Sheets stacked on a motor shaft carry sixteen surface magnets. One sheet design must serve the whole rotor.

- Shaft: 44 mm seat, with one key 12 wide whose top is 25 from the axis. Its flanks are straight for 38.
- Magnets: two rows of eight, each 38 wide with a flat back 55 from the axis. They are glued and need placing within 0.1 sideways.
- Row two sits 7.5° round from row one, on the same key. Each row has 55 sheets and is 27.5 long.
- A band of glass tape, wound tight, encloses the magnets. Its inside radius is 60.8 over their middles. Their crowns fall away to edges 2.05 thick, and from edge to edge the tape runs straight, 60.0 from the axis at its nearest. Nothing may reach it.
- Peak torque 70 N m, top speed 3,000 rpm.
- Up to 0.82 mWb passes between neighbouring magnets through the full 55 mm stack.
- Inertia should be low.
- 330,000 a year.

The two rows need opposite offsets from one key. The eight flats are therefore turned 3.75° from the keyway, and turning the second pack over gives the full 7.5°.

The sheet is an octagon stamped from 0.5 mm M400-50A and bonded by its varnish. Ribs 1 high leave pockets 38.15 wide, so each magnet is placed within 0.075 either way. The octagon's full corners would reach 60.6, but the tape between two magnets passes at 60.0. They would stand 0.6 into its way and press their sharp edges into the glass. The corners are therefore cut back to a radius of 59.7, which clears the tape by 0.3 and leaves each rib 1.6 wide at its top beside the magnet.

The bore is 44.05 and the keyway 12.05 wide. At 70 N m the key pushes with 70 / 0.022 = 3,180 N, or about 28 MPa on 3 x 38 mm.

Eight holes of 14 on a circle of 78 take about 0.5 kg out of the rotor. About 11 of iron stays between hole and magnet, which carries at most 0.82e-3 / (0.011 x 0.055) = 1.36 T. The holes are symmetrical about the keyway, so they line up through both packs.

The model, in OpenSCAD:

```openscad
// Rotor sheet.

$fn = 360;
eps = 0.01;

SHEET_T = 0.5;
POLES = 8;
CORE_AF = 110;
CORE_SEAT_D = 44;
CORE_PLAY = 0.05;
SKEW = 7.5;
CORE_HOLE_D = 14;
CORE_HOLE_PCD = 78;
MAGNET_W = 38;
MAGNET_RIB = 1;
MAGNET_PLAY = 0.15;
CORE_TIP_R = 59.7;  // between two magnets the tape runs straight, 60.0 from the axis
CORE_KEY = [12, 8, 50];
KEY_DEPTH = 5;
CORE_KEYWAY = CORE_SEAT_D / 2 + CORE_KEY[1] - KEY_DEPTH + 0.3;

module polar(r, count, start = 0) {
    for (i = [0 : count - 1])
        rotate(start + i * 360 / count) translate([r, 0]) children();
}

module rotor_sheet() {  // turned over, it gives the second row its skew
    magnet_w = MAGNET_W + MAGNET_PLAY;
    key_w = CORE_KEY[0] + CORE_PLAY;

    linear_extrude(SHEET_T)
        difference() {
            intersection() {
                rotate(180 / POLES + SKEW / 2)
                    circle((CORE_AF / 2 + MAGNET_RIB) / cos(180 / POLES), $fn = POLES);
                circle(CORE_TIP_R);  // keeps the corners off the tape
            }
            polar(CORE_AF / 2, POLES, SKEW / 2)  // each magnet lies between two ribs
                translate([0, -magnet_w / 2]) square([2 * MAGNET_RIB, magnet_w]);
            circle((CORE_SEAT_D + CORE_PLAY) / 2);
            translate([0, -key_w / 2]) square([CORE_KEYWAY, key_w]);
            polar(CORE_HOLE_PCD / 2, POLES, 180 / POLES)
                circle(CORE_HOLE_D / 2);
        }
}

rotor_sheet();
```
